Some builders need a pushrod at a direction that an arm doesn't offer, so each micro servo is packed with a spare horn that takes 1 mm wire at three radii between 4 and 9 mm, in four directions at right angles. It goes on a shaft with 21 serrations, 4.6 mm over the tips and 4.1 at the roots, which enters 2.2 mm from the horn's foot, and is held by a 2 x 5 mm screw with a 4.3 mm head that must reach 4 mm into the shaft. The turret below is 11.6 mm across, 0.2 mm under the foot, and the stall torque is 0.216 N m; make 100,000 a year.

With holes on all four sides a plain disc is the simplest shape, and its full rim lets it be thin: 19.8 mm across and 1.3 thick, moulded in nylon. Four rows of holes at 4.5, 6.5 and 8.5 mm leave 0.8 mm of rim outside the last. There a stall pulls 0.216 / 0.0085 = 25 N, which presses on the hole's side at about 20 MPa. The innermost hole has it hardest: 0.216 / 0.0045 = 48 N, or 48 / (1 x 1.3) = 37 MPa. Damp nylon yields at about 45 MPa, so that hole bears a short stall, but with little to spare.

The holes are 1.15 mm across. At 1 mm they would leave a 1 mm wire no play to turn in, and a moulded hole may come out 0.1 mm smaller still; from 1.15 mm that leaves 1.05, so the wire always has at least 0.05 mm of play.

The hub is 6.3 across and holds the disc 2.9 mm above the turret, so a bent wire end passes underneath. Its serrated socket clears tips and roots but bears lightly on the flanks, which removes play. A 1 mm web separates it from the screw's recess, 4.4 across, inside a raised rim.

Draft is 1 degree, and the upper edge is rounded by 0.2 mm. Two shallow round mould marks lie between the rows.

The part in CadQuery (millimetres):

```python
"""Disc horn."""

from math import cos, pi, radians, sin
import cadquery as cq

ROOT_R = 0.3  # in the mouldings' inside corners
GATE_MARK_H = 0.1
LEAD_IN = 0.3
BORE_LEAD_IN = 0.1
SPLINE_TEETH = 21
SPLINE_D = 4.6
SPLINE_ROOT_D = 4.1
SPLINE_PLAY, SPLINE_GRIP = 0.04, 0.025  # a horn's socket clears tips and roots, and is narrowed to bear 0.01 tight on each flank
HORN_H = 4
HUB_D = 6.3
HORN_RECESS_D, HORN_RECESS_H, HORN_BORE, HORN_HOLE_D, HORN_EDGE_R, HORN_DRAFT = 4.4, 0.8, 2.1, 1.15, 0.2, 1  # the holes leave a 1 mm wire play to turn in
HORN_RIM_D, HORN_RIM_H, HORN_RIM_DRAFT = 5.6, 0.5, 15
SOCKET_H = 2.2
DISC_D, DISC_T, DISC_HOLES = 19.8, 1.3, (4.5, 6.5, 8.5)
DISC_MARK_D, DISC_MARK_R, DISC_MARK_ANGLES = 1.7, 7.1, (-17, 103)


def level(z):
    return cq.Workplane("XY", origin=(0, 0, z))


def polar(radius, angle):
    return radius * cos(angle), radius * sin(angle)


def spline_points(play=0, grip=0):
    """The 21-tooth serration that carries a horn; play widens its diameters, and grip narrows each flank."""
    step = 2 * pi / SPLINE_TEETH
    tooth = ((SPLINE_ROOT_D, -1, 0.4), (SPLINE_D, -1, 0.12), (SPLINE_D, 1, 0.12), (SPLINE_ROOT_D, 1, 0.4))
    return [polar((d + play) / 2, k * step + side * (part * step - 2 * grip / d)) for k in range(SPLINE_TEETH) for d, side, part in tooth]


def horn(plate, thickness, hub_d, holes_x, holes_y):
    """A plate on a splined hub, with a rimmed recess for the screw's head and rows of link holes."""
    lead_in = cq.Solid.makeCone(SPLINE_D / 2 + BORE_LEAD_IN, SPLINE_D / 2 - LEAD_IN, LEAD_IN + BORE_LEAD_IN)
    holes = [(side * r, 0) for r in holes_x for side in (1, -1)] + [(0, side * r) for r in holes_y for side in (1, -1)]
    return (
        plate.extrude(thickness, taper=HORN_DRAFT)
        .faces(">Z").edges().fillet(HORN_EDGE_R)
        .copyWorkplane(level(HORN_H - thickness))
        .circle(hub_d / 2).extrude(thickness - HORN_H, taper=HORN_DRAFT)
        .faces("|Z").faces(">Z[-2]").edges(cq.selectors.RadiusNthSelector(0)).fillet(ROOT_R)
        .copyWorkplane(level(0))
        .polyline(spline_points(SPLINE_PLAY, SPLINE_GRIP)).close().cutBlind(SOCKET_H)
        .cut(cq.Workplane(obj=lead_in))
        .copyWorkplane(level(HORN_H))
        .circle(HORN_RIM_D / 2).extrude(HORN_RIM_H, taper=HORN_RIM_DRAFT)
        .faces("|Z").faces(">Z[-2]").edges(cq.selectors.RadiusNthSelector(0)).fillet(HORN_EDGE_R)
        .copyWorkplane(level(HORN_H + HORN_RIM_H))
        .pushPoints([(0, 0)]).cboreHole(HORN_BORE, HORN_RECESS_D, HORN_RIM_H + HORN_RECESS_H)
        .copyWorkplane(level(HORN_H))
        .pushPoints(holes).hole(HORN_HOLE_D)
    )


disc = level(HORN_H - DISC_T).circle(DISC_D / 2)
part = horn(disc, DISC_T, HUB_D, DISC_HOLES, DISC_HOLES)
# Two round mould marks
marks = (
    level(HORN_H)
    .pushPoints([polar(DISC_MARK_R, radians(a)) for a in DISC_MARK_ANGLES])
    .circle(DISC_MARK_D / 2)
    .extrude(-GATE_MARK_H)
)

result = part.cut(marks)
```
